A rinse-water tank on a field sprayer sits on a shelf above the pump, and four of these posts hold the shelf up. Measured from the top of the pump deck, the shelf's underside is at 418 mm. The posts stand 255 mm either side of the centre line, in pairs 310 mm apart fore and aft; under the deck, frame rails 80 mm wide run 250 mm from the centre line. Tank and water weigh 1.4 kN and brake at 0.6 g. A flat panel carrying a filter or a small water can is fixed across the outer faces of each pair. Yearly need: 160, outdoors, in spray and wash water.

Each post carries 350 N down, which is nothing, and a quarter of the braking force, 210 N, at its top. As a cantilever 418 mm high that is 88 N m. A 50x50x5 box with its rounded corners has about 10,800 mm³, so it sees 8 MPa even before the panels help.

Square tube is the right stock because the panel needs a flat outer face to be welded to. At 50 mm wide the post spans 230 to 280 mm from the centre line, wholly above the rail at 210 to 290 mm, so the load doesn't bend the deck. It is S355, sawn square to 418 mm. Deck and shelf close both ends, and the posts are galvanised with the frame, so one wall has a 12 mm vent 25 mm from each end.

The part in FreeCAD (millimetres):

```python
"""Stand."""

import FreeCAD as App
import Part
from FreeCAD import Vector

Y = Vector(0, 1, 0)
VENT = 12
RAIL = (80, 160, 10)
RAIL_Z = 422
FRAME_TOP = RAIL_Z + RAIL[1] / 2
DECK_T = 10
DECK_TOP = FRAME_TOP + DECK_T
STAND = (50, 50, 5)
SHELF_Z = 930


def rounded_box(width, height, radius, length):
    """A box centred on the z axis, from z = 0, with rounded upright edges."""
    box = Part.makeBox(width, height, length, Vector(-width / 2, -height / 2, 0))
    upright = [e for e in box.Edges if e.BoundBox.ZLength > length / 2]
    return box.makeFillet(radius, upright)


def tube(section, length, one_wall=()):
    """Box section along z from 0. Holes are (way, z, offset, d): through the wall on that side."""
    width, height, wall = section
    piece = rounded_box(width, height, 2 * wall, length)
    piece = piece.cut(rounded_box(width - 2 * wall, height - 2 * wall, wall, length))
    reach = max(section)
    for way, z, off, d in one_wall:
        centre = Vector(0, off, z) if way.x else Vector(off, 0, z)
        piece = piece.cut(Part.makeCylinder(d / 2, reach, centre, way))
    return piece


def vents(length, way):
    return [(way, z, 0, VENT) for z in (25, length - 25)]


length = SHELF_Z - DECK_TOP

result = tube(STAND, length, one_wall=vents(length, Y))
Part.show(result)
```
